Design the left half of a pool cleaner's body, including half its carrying handle. Frame in mm: s up the flow axis, x to the back, left is −y. The axis leans 45° forward and is 25 above the floor at s 0.

- Right half: meets at y 0.
- Tube Ø42 on the axis, s 156.5 to 429; float round it, s 175.5 to 403.5, x −11 and back.
- Valve chamber Ø50; its Ø8 peg at s 110 ends at y −32 and brings 50 N.
- Ball Ø104, centre s 464; fingers pass behind it.
- Foot: deck 35 above the floor. 3.5 mm screws: sideways into its post (x −13.4, s 64.3, face y −39), and upward at x 14.1, s 0, y −45.
- Cover: 2.9 mm screw at x −27, s 271, seat y −44.4; its 204 × 38 trough, centre s 216.5, reaches in to x 26.
- Ring tongue, 2 thick, enters the handle's top at x 59, s 528, y −12.

Lift: 100 N. Sun, chlorine, flooded. 20,000 a year.

So many neighbours, and a handle too, call for one moulding. I use ASA for the sun, with 2.5 mm walls, drawn sideways from the seam.

The handle is hollow, about 15 × 16 mm at the grip. Fingers settle 56 mm off the bend below the grip: this half's 50 N makes 2.8 N m on 160 mm³, 18 N/mm², which ASA bears.

Four 1.3 mm ribs cradle the tube. The outer two also stop the float's ends, and the middle two end at x −13, short of it. Seven bosses take the screws from the right half; their 1.5 mm spigots cross the seam and centre it.

Three gussets spread the side foot screw's load into the wall. The upward screw gets a boss 13 mm high, tied to the wall by two ribs and a roof and hollow between them, so it doesn't sink. A slide forms its pilot. Four vents of about 9.5 × 7 mm flood and drain the body.

The model, in CadQuery:

```python
"""Shell left."""

import math
import cadquery as cq

LEAN = 45
AXIS_X, AXIS_Z = 22, 25
BALL_S = 464
TUBE = cq.Location((AXIS_X, 0, AXIS_Z), (0, 1, 0), -LEAN)
DRAFT = 0.7
PLAY = 0.15


def on_tube(x, z):
    """A place given from the floor, as (x, station) of the tube."""
    p = (TUBE.inverse * cq.Location((x, 0, z))).toTuple()[0]
    return p[0], p[2]


PILOT = 2.8
BOSS = 7.0
WELL = 7.4
SMALL_PILOT = 2.3
SMALL_BOSS = 6.2
SHORT_L = 13
WELL_BOSS, SPIGOT_H = 10.6, 1.5
DECK_Z = 35
WALL = 2.5
FOOT_SCREW = (-33, 61)
FOOT_SEAT_Y = 41.5
FOOT_CLEAR = 3.7
DECK_SCREW, DECK_BOSS_H, DECK_RIB, DECK_RIB_L = (32, 45), 13, 1.6, 20
FOOT_ROWS = [
    (*on_tube(-65, 32), *on_tube(55, 32), 83, 0.45, 2.0, 0.10),
    (*on_tube(-61, 38), *on_tube(52, 44), 81, 0.47, 2.0, 0.04),
    (*on_tube(-59, 44), *on_tube(43, 57), 72, 0.49, 2.0, 0),
    (*on_tube(-61, 50), *on_tube(28, 72), 54, 0.44, 2.1, 0),
    (*on_tube(-67, 58), *on_tube(8, 88), 44, 0.40, 2.25, 0),
    (-42, 108, 32, 88, 39, 0.36, 2.3, 0),
    (-40, 138, 32, 132, 38, 0.34, 2.3, 0),
]
BODY_ROWS = FOOT_ROWS + [
    (-40, 180, 34, 180, 39, 0.32, 2.35, 0),
    (-40, 230, 36, 230, 40, 0.31, 2.35, 0),
    (-40, 280, 37, 280, 40, 0.31, 2.35, 0),
    (-40, 325, 39, 325, 40, 0.32, 2.3, 0),
    (-41, 365, 40, 365, 39, 0.38, 2.2, 0),
    (-40, 400, 40, 400, 38, 0.45, 2.15, 0),
    (-40, 442, 40, 442, 37, 0.57, 2.4, 0),
]
HANDLE_ROWS = [
    (-4, 372, 31, 336, 19, 0.5, 2.0, 0),
    (6, 402, 50, 366, 26, 0.45, 2.0, 0.2),
    (35, 414, 61, 390, 18, 0.45, 2.0, 0.2),
    (59, 420, 72, 405, 11, 0.5, 2.0, 0),
    (78, 434, 89, 423, 8.5, 0.5, 2.0, 0),
    (91, 453, 105, 448, 8, 0.5, 2.0, 0),
    (95, 475, 110, 476, 8, 0.5, 2.0, 0),
    (91, 495, 106, 501, 9, 0.5, 2.2, 0),
    (84, 508, 101, 521, 13, 0.5, 2.6, 0),
    (72, 516, 80, 530, 25, 0.5, 3.6, 0),
    (58, 520.5, 58, 535.5, 39, 0.5, 5.0, 0),
]
VENT_CENTRE, VENT_R, VENTS, VENT_FIRST, VENT_STEP = (-50, 100), 56, 4, -86, 15
VENT_L, VENT_W = 9.5, 7
HANDLE_SEAM, SEAM_W, SEAM_DEPTH = [(38, 415), (35.5, 405), (43, 394), (54, 382.5)], 0.8, 0.5
SHELL_SCREWS = [(-33.5, 128), (-33.5, 215), (-33.5, 305), (-33.5, 385), (33, 345), (52, 398), (92, 513)]
PILOT_DEPTHS = [26.5, 29, 29, 20.5, 14.5, 13, 10]
KEY_S, KEY_L, KEY_X, KEY_PITCH = 284, 12, -40, 16
RIB_T = 1.3
GUSSET_L, GUSSET_TURNS = 24, (-55, -5, 45)
CRADLES = [(174, 20), (253, -13), (330, -13), (405, 34)]  # station, and the x that each reaches
PEG_S, PEG_D, PEG_Y, PEG_SOCKET_Y = 110, 8, 32, 26
COVER_SCREW = (-27, 271)
COVER_SEAT_Y = 46.4
COVER_BOSS_Y = 44.4
WINDOW_S, WINDOW_L, WINDOW_W, WINDOW_FLOOR, WINDOW_TILT = 216.5, 200, 34, 31, 1.5
WINDOW_PLANE = cq.Plane(
    origin=(WINDOW_FLOOR, 0, WINDOW_S),
    xDir=(math.sin(math.radians(WINDOW_TILT)), 0, math.cos(math.radians(WINDOW_TILT))),
    normal=(math.cos(math.radians(WINDOW_TILT)), 0, -math.sin(math.radians(WINDOW_TILT))),
)
NOTCH = 3
OUTER_D = 42
BALL_R = 52
RING_HALF = 7
HOOD_LEAN = 2.5


def slope(degrees):
    return math.tan(math.radians(degrees))


def polar(centre, radius, degrees):
    return centre[0] + radius * math.cos(math.radians(degrees)), centre[1] + radius * math.sin(math.radians(degrees))


def group(shapes):
    """Several shapes, to add or to cut in one go."""
    return cq.Workplane().newObject(shapes)


def peg(at, y0, y1, d, draft=DRAFT):
    """A boss or a core pin along y at (x, z): d across at y0, and growing by the draft toward y1."""
    height = abs(y1 - y0)
    if draft:
        pin = cq.Solid.makeCone(d / 2, d / 2 + height * slope(draft), height)
    else:
        pin = cq.Solid.makeCylinder(d / 2, height)
    return pin.moved(cq.Location(cq.Plane(origin=(at[0], y0, at[1]), xDir=(0, 0, 1), normal=(0, y1 - y0, 0))))


def block(x0, x1, y0, y1, z0, z1):
    return cq.Solid.makeBox(abs(x1 - x0), abs(y1 - y0), abs(z1 - z0), cq.Vector(min(x0, x1), min(y0, y1), min(z0, z1)))


def web(x0, x1, z0, z1, y0, y1, draft=DRAFT):
    """A rib that stands along y, of that plan at y0 and growing by the draft toward y1."""
    g = abs(y1 - y0) * slope(draft)
    plans = [[(x0 - e, y, z0 - e), (x1 + e, y, z0 - e), (x1 + e, y, z1 + e), (x0 - e, y, z1 + e)] for y, e in ((y0, 0), (y1, g))]
    return cq.Solid.makeLoft([cq.Wire.makePolygon([cq.Vector(*p) for p in plan], close=True) for plan in plans], True)


def even(rows, count):
    """So many rows at even steps, on smooth curves through the given ones."""
    steps = [math.dist(a[:5], b[:5]) ** 0.75 for a, b in zip(rows, rows[1:])]
    rates = [[(q - p) / h for p, q in zip(a, b)] for a, b, h in zip(rows, rows[1:], steps)]
    slopes = [rates[0], *([(p * k + q * h) / (h + k) for p, q in zip(a, b)] for a, b, h, k in zip(rates, rates[1:], steps, steps[1:])), rates[-1]]
    out = []
    for i in range(count):
        s, k = i * sum(steps) / (count - 1), 0
        while k < len(steps) - 1 and s > steps[k]:
            s, k = s - steps[k], k + 1
        t, h = s / steps[k], steps[k]
        out.append([(1 + 2 * t) * (1 - t) ** 2 * a + t * (1 - t) ** 2 * h * p + t * t * (3 - 2 * t) * b + t * t * (t - 1) * h * q
                    for a, b, p, q in zip(rows[k], rows[k + 1], slopes[k], slopes[k + 1])])
    return out


def spot(row, angle, draft):
    """The point of a section at that angle from its front, round by its left side; the draft leans it in from the seam."""
    x0, z0, x1, z1, half, widest, full, pinch = row
    c, s = -math.cos(angle), math.sin(angle)
    r = (abs(c) ** full + abs(s) ** full) ** (-1 / full)
    u = c * r
    y = half * s * r * (1 - pinch * max(u, 0) ** 2)
    along = widest + u / 2 + (0.5 - widest) * u * u - u * y * slope(draft) / math.hypot(x1 - x0, z1 - z0)
    return cq.Vector(x0 + (x1 - x0) * along, -y, z0 + (z1 - z0) * along)


def skin(rows, inset, past, count=30):
    """The left half of the smooth solid through the rows, inset by a wall; it reaches so far past the seam."""
    fine, draft, wires = even(rows, 4 * count - 3), 1.2, []
    for i in range(0, len(fine), 4):
        row, before, after = fine[i], fine[max(i - 1, 0)], fine[min(i + 1, len(fine) - 1)]
        facing = cq.Vector(row[1] - row[3], 0, row[2] - row[0]).normalized()
        points = []
        for k in range(15):
            angle = k * math.pi / 14
            along = spot(after, angle, draft) - spot(before, angle, draft)
            normal = (spot(row, angle + 0.01, draft) - spot(row, angle - 0.01, draft)).cross(along).normalized()
            points.append(spot(row, angle, draft) - normal * inset + along * (inset * normal.dot(facing) / along.dot(facing)))
        points[0].y = points[-1].y = 0
        points = [p + cq.Vector(0, past * math.cos(k * math.pi / 14) ** 2, 0) for k, p in enumerate(points)]
        wires.append(cq.Wire.assembleEdges([
            cq.Edge.makeSpline(points, parameters=list(range(15))),
            cq.Edge.makeLine(points[-1], points[0]),
        ]))
    return cq.Solid.makeLoft(wires)


def narrowed(row, by):
    x0, z0, x1, z1, half, *rest = row
    dx, dz = ((b - a) * by / math.hypot(x1 - x0, z1 - z0) for a, b in ((x0, x1), (z0, z1)))
    return x0 + dx, z0 + dz, x1 - dx, z1 - dz, half - 1.1 * by, *rest


def shell_skin(inset):
    """The left half of body and handle."""
    past = 0.4 + 0.2 * inset
    handle = skin([narrowed(row, inset) for row in HANDLE_ROWS], 0, past, 22)
    return skin(BODY_ROWS, inset, past).fuse(handle).clean()


OUTSIDE = shell_skin(0)


def under_deck(draft):
    """All that lies below the foot's deck, as the tube sees it; the draft lifts it toward the left."""
    return block(-200, 200, -200, 200, -150, 0).moved(TUBE.inverse * cq.Location((0, 0, DECK_Z), (1, 0, 0), -draft))


def before_hood():
    """The hood ends in a shallow V."""
    x, s, _, _, half = HANDLE_ROWS[-1][:5]
    plans = [[(0, y, -high), (0, y, high), (-deep, y, high), (-deep, y, -high)] for y, deep, high in ((half + 5, 10, 14), (-3, 6, 10))]
    wedge = cq.Solid.makeLoft([cq.Wire.makePolygon([cq.Vector(*p) for p in plan], close=True) for plan in plans], True)
    return wedge.moved(cq.Location((x + 0.05, -half, s + RING_HALF), (0, 0, 1), -HOOD_LEAN))


def lens(grow, z0, z1):
    """The window's outline, grown all round, between two heights over its floor."""
    a, b = WINDOW_L / 2 + grow, WINDOW_W / 2 + grow
    return (
        cq.Workplane(WINDOW_PLANE)
        .workplane(offset=z0)
        .ellipse(a, b)
        .workplane(offset=z1 - z0)
        .ellipse(a, b)
        .loft(ruled=True)
        .val()
    )


def vents():
    """The four openings by which a shell floods and drains."""
    cuts = []
    for k in range(VENTS):
        angle = VENT_FIRST + k * VENT_STEP
        x, z = polar(VENT_CENTRE, VENT_R, angle)
        plane = cq.Plane(origin=(x, -25, z), xDir=(math.cos(math.radians(angle)), 0, math.sin(math.radians(angle))), normal=(0, -1, 0))
        cut = (
            cq.Workplane(plane)
            .sketch()
            .rect(VENT_L - 1, VENT_W - 1)
            .vertices()
            .fillet(1.2)
            .finalize()
            .extrude(55, taper=-1)
        )
        cuts.append(cut.val().moved(TUBE.inverse))
    return cuts


def handle_seam():
    """The fine groove round the handle's root."""
    a, b = (cq.Edge.makeSpline([cq.Vector(x + shift, -60, s) for x, s in HANDLE_SEAM]) for shift in (-SEAM_W / 2, SEAM_W / 2))
    outline = cq.Wire.assembleEdges([
        a,
        cq.Edge.makeLine(a.endPoint(), b.endPoint()),
        b,
        cq.Edge.makeLine(b.startPoint(), a.startPoint()),
    ])
    strip = cq.Solid.extrudeLinear(cq.Face.makeFromWires(outline), cq.Vector(0, 57, 0))
    return strip.cut(OUTSIDE.moved(cq.Location((0, SEAM_DEPTH, 0))))


def ball_room():
    ball = cq.Solid.makeSphere(BALL_R + 0.3, angleDegrees1=-90, angleDegrees2=90)
    return ball.moved(cq.Location((0, 0, BALL_S), (0, 0, 1), 90))


DECK_SEAT = TUBE.inverse * cq.Location((DECK_SCREW[0], -DECK_SCREW[1], DECK_Z))


def deck_pocket():
    """The hollow between a deck screw's boss and the wall, open below."""
    return (
        cq.Workplane("XY", origin=(0, -BOSS / 2 - DECK_RIB_L / 2, -1))
        .rect(BOSS - 2 * DECK_RIB, DECK_RIB_L)
        .extrude(DECK_BOSS_H - WALL + 1, taper=DRAFT)
    )


def deck_boss():
    """The left shell's boss for a deck screw; two ribs and a roof tie it to the wall."""
    boss = (
        cq.Workplane(obj=web(-BOSS / 2, BOSS / 2, -1, DECK_BOSS_H, BOSS / 2, -DECK_RIB_L))
        .faces(">Y")
        .edges("|Z")
        .fillet(BOSS / 2 - 1)
        .cut(deck_pocket())
    )
    return boss.val().moved(DECK_SEAT)


def deck_pilot():
    depth = SHORT_L - WALL + 0.5
    return cq.Solid.makeCone(PILOT / 2 + 0.05, PILOT / 2 - 0.08, depth + 1, cq.Vector(0, 0, -1)).moved(DECK_SEAT)


def shell_half():
    """The left shell, with the bosses that the screws cut into."""
    foot_screw = on_tube(*FOOT_SCREW)
    cradles = [web(-50, reach, s - RIB_T / 2, s + RIB_T / 2, 2, -45, 0.55) for s, reach in CRADLES]
    ribs = cq.Workplane(obj=cq.Compound.makeCompound(cradles)).cut(cq.Workplane().cylinder(1000, OUTER_D / 2 + PLAY))

    # Three gussets spread the foot screw's load into the wall.
    gusset = web(-RIB_T / 2, RIB_T / 2, WELL / 2, GUSSET_L, WALL + 0.1 - FOOT_SEAT_Y, -60)
    gussets = [gusset.moved(cq.Location((foot_screw[0], 0, foot_screw[1]), (0, 1, 0), turn)) for turn in GUSSET_TURNS]

    room = (
        cq.Workplane(obj=shell_skin(WALL))
        .cut(ribs)
        .cut(group([peg(at, 2, -45, BOSS) for at in SHELL_SCREWS]))
        .cut(group([web(x, x + math.copysign(12, x), s - 1, s + 1, 2, -30) for x, s in SHELL_SCREWS[:5]]))
        .cut(group([peg((0, PEG_S), -PEG_SOCKET_Y, -45, PEG_D + 3.6), peg(foot_screw, WALL - FOOT_SEAT_Y, -60, WELL_BOSS)]))
        .cut(group(gussets))
        .cut(group([deck_boss()]))
    )
    return (
        cq.Workplane(obj=OUTSIDE)
        .cut(room)
        .cut(group([block(-200, 200, 0, 9, -100, 600)]))
        .union(group([peg(COVER_SCREW, -COVER_BOSS_Y, SHORT_L + 1 - COVER_SEAT_Y, SMALL_BOSS)]))
        .cut(group([under_deck(0.55), before_hood(), ball_room(), lens(NOTCH, -9, 20), handle_seam(), *vents()]))
        .cut(group([
            peg(COVER_SCREW, -30, -50, SMALL_PILOT - 0.2, 0.5),
            peg((0, PEG_S), -PEG_Y - 0.5, 1 - PEG_SOCKET_Y, PEG_D + 0.2),
            peg(foot_screw, -FOOT_SEAT_Y, -70, WELL - 0.3),
            peg(foot_screw, -30, -45, FOOT_CLEAR, 0),
        ]))
        .union(group([cq.Solid.makeCone(BOSS / 2 - 0.4, BOSS / 2 - 0.3, 1).moved(DECK_SEAT)]))
        .cut(group([deck_pilot()]))
    )


def key():
    """On the underside each shell has a key, and a notch for the other's."""
    s = KEY_S - KEY_PITCH / 2
    return block(KEY_X + 0.1, KEY_X + WALL - 0.1, 0, SPIGOT_H, s - KEY_L / 2, s + KEY_L / 2)


def key_notch():
    s = KEY_S + KEY_PITCH / 2
    return block(KEY_X - 0.5, KEY_X + WALL + 1, 1, -(SPIGOT_H + 0.6), s - KEY_L / 2 - 0.1, s + KEY_L / 2 + 0.1)


result = (
    shell_half()
    .union(group([peg(at, SPIGOT_H, 0, BOSS - 0.2) for at in SHELL_SCREWS]))
    .cut(group([peg(at, -depth, SPIGOT_H, PILOT - 0.3, 0.5) for at, depth in zip(SHELL_SCREWS, PILOT_DEPTHS)]))
    .union(group([key()]))
    .cut(group([key_notch()]))
)
```
